This piece joins a powered cabinet door to its two upper links. Take the guide pin's axis at the guide link's top face as datum, x toward the door's outer edge and y to the rear. The drive pin is at x = -84, y = 10. The door's inner panel is a bow of 693.8 mm radius leaning back 4.4 degrees, 12.7 mm ahead of the guide pin and 33 mm ahead of the drive pin. The guide pin runs in an 8 mm bush, 5.8 mm long with a 0.8 mm flange below, under a 10 mm screw head that reaches from 8 to 12.5 mm up. The drive pin screws into an M5 insert, 6 mm across and 7 mm long. The drive link's bush is 5.8 mm long, lies 13.4 mm up and floats 1.6 mm. A pull on the locked door puts up to 470 N on the guide pin and 420 N on the drive pin. Indoors; 200 a year.

Bush flange and float leave 13.4 - 1.6 - 0.8 = 11 mm of height, and the lug uses all of it. Most of the load runs from pin to pin, so one solid web joins them, about 32 mm deep at its middle. The glue then sees mainly the door's own pull.

The web stands on a 2.2 mm pad, 128 × 24 mm, curved to the panel. Printed PA12 gives that leaning curve and the square pin holes in one piece without a tool.

The guide hole is 8.15 mm, which leaves room to bond the bush in a jig. Over 5 mm of length it bears 470 / (8 × 5) = 12 MPa. An 11 mm recess above it takes the screw's head, of which 0.7 mm stands proud, clear of the drive link's swing. The drive pin's hole is 10.15 mm, for a steel bush that is bonded in the same jig.

The 7 mm insert would be too weakly held. The drive link pulls 4.5 mm above the lug, so the insert would press the PA12 with up to 420 / (6 × 7) × (1 + 6 × (4.5 + 3.5) / 7) = 79 MPa, against a strength of about 48 MPa. The drive pin's designer is therefore asked for a steel bush in its place, 10 mm across, 11 mm long and tapped M5. It brings the pressure down to 420 / (10 × 11) × (1 + 6 × (4.5 + 5.5) / 11) = 25 MPa, and leaves 3 mm of wall behind it.

CAD program (CadQuery, mm):

```python
"""Right upper lug, in the cabinet's coordinates: the guide pin's axis meets the guide link's top face at x = 126, y = -291, z = 643."""

from math import cos, radians, sin
import cadquery as cq

WALL = 3  # formed ABS
BOND = 0.2
GLUED = WALL + BOND
FRONT_Y = -371
FRONT_LEAN = 4.4
BOW_R = 700
DRIVE_PIN = (42, -281)
GUIDE_PIN = (126, -291)
LINK_T = 6
LINKS_Z = (240, 637)
BUSH_D = 8
DRIVE_BUSH_D = 10  # steel, tapped M5 for the drive pin, and as long as the lug is thick
BUSH_FLANGE = 0.8
LUG_T = 11
LUG_RISE = LINK_T + BUSH_FLANGE
FRONT = cq.Plane(
    origin=(0, FRONT_Y, 0),
    xDir=(1, 0, 0),
    normal=(0, sin(radians(FRONT_LEAN)), cos(radians(FRONT_LEAN))),
)


def bow(depth):
    """All that lies behind the bowed front."""
    return cq.Workplane(FRONT).workplane(offset=-100).moveTo(0, BOW_R).circle(BOW_R - depth).extrude(1050)


def lug(z, t, x0, x1, below):
    """A block for the link pins, which carries the pull between them, on a pad that is bonded to the inner panel."""
    pad = (
        cq.Workplane("XZ", origin=((x0 + x1) / 2, -250, z + (t + 1 - below) / 2))
        .rect(x1 - x0, below + t + 1)
        .extrude(150)
        .edges("|Y")
        .fillet(3)
        .intersect(bow(WALL + GLUED))
        .cut(bow(WALL + GLUED + 2.2))
    )

    (outer_x, outer_y), (inner_x, inner_y) = GUIDE_PIN, DRIVE_PIN
    block = (
        cq.Workplane("XY", origin=(0, 0, z))
        .polyline([
            (inner_x - 14, outer_y - 70),
            (outer_x + 14, outer_y - 70),
            (outer_x + 8.8, outer_y + 9),
            (inner_x - 8.8, inner_y + 9),
        ])
        .close()
        .extrude(t)
        .edges("|Z and (not <Y)")
        .fillet(8)
        .intersect(bow(2 * WALL + 1))
    )

    return (
        pad.union(block)
        .copyWorkplane(cq.Workplane("XY", origin=(0, 0, z + t)))
        .pushPoints([GUIDE_PIN])
        .cboreHole(BUSH_D + 0.15, 11, t - LINK_T, t)
        .pushPoints([DRIVE_PIN])
        .hole(DRIVE_BUSH_D + 0.15, t)
    )


result = lug(LINKS_Z[1] + LUG_RISE, LUG_T, DRIVE_PIN[0] - 22, GUIDE_PIN[0] + 22, 12)
```
